The user folds sheet by lifting two of these, one at each end of a swinging leaf.

- Datum: the mouth of the socket in the hinge block. The leaf's pivot is 74 mm below it.
- Socket: 12.1 mm diameter, 25 mm deep, then an M10 x 1.5 thread 20 mm deep.
- Top end: a bought ball knob, 38 mm, with an M10 x 1.5 thread 20 mm deep. Its neck is 20 mm in diameter, and the ball's centre is 20 mm above the neck's face.
- The fold takes 33 N m, shared by both levers, with at most 200 N from both hands together.
- Nothing may reach more than 343 mm from the pivot.
- Worst load: 200 N sideways at the ball.
- Handled bare-handed in an unheated workshop.
- 6,000 a year.

The hand force needs the ball at least 165 mm from the pivot, and the room allows 324 mm. I set it at 285 mm: 116 N for both hands, and the ball's top at 304 mm. That makes the rod 216 mm between shoulders, 25 mm of it in the socket.

At 200 N the rod carries 42 N m at the socket's mouth. On a 12 mm diameter that is 250 MPa, which cold-drawn C45 stands. The full diameter runs to the socket's floor, so the wall takes the bending and the stud mainly holds the rod in.

Both ends have the same M10 stud, 17 mm long, so one turning program cuts either end and the lever can't be fitted upside down. A relief 3 mm wide and 7.8 mm in diameter behind each thread lets the shoulder seat. Chrome plating keeps rust off a part that bare hands hold.

CAD program (FreeCAD, mm):

```python
"""Lever. Lower shoulder at z = 0, an M10 stud at each end."""

import FreeCAD as App
import Part
from FreeCAD import Vector

ROD_D, ROD_L = 12, 216
STUD_D = 10
STUD_L = 17
STUD_CHAMFER = 1.2
UNDERCUT_D, UNDERCUT_W = 7.8, 3             # thread relief

lever = Part.makeCylinder(ROD_D / 2, ROD_L)

for shoulder, out in (
    (Vector(0, 0, 0), Vector(0, 0, -1)),
    (Vector(0, 0, ROD_L), Vector(0, 0, 1)),
):
    undercut = Part.makeCylinder(UNDERCUT_D / 2, UNDERCUT_W, shoulder, out)
    stud = Part.makeCylinder(
        STUD_D / 2, STUD_L - UNDERCUT_W - STUD_CHAMFER,
        shoulder + out * UNDERCUT_W, out,
    )
    tip = Part.makeCone(
        STUD_D / 2, STUD_D / 2 - STUD_CHAMFER, STUD_CHAMFER,
        shoulder + out * (STUD_L - STUD_CHAMFER), out,
    )
    lever = lever.multiFuse([undercut, stud, tip])

result = lever
Part.show(result)
```
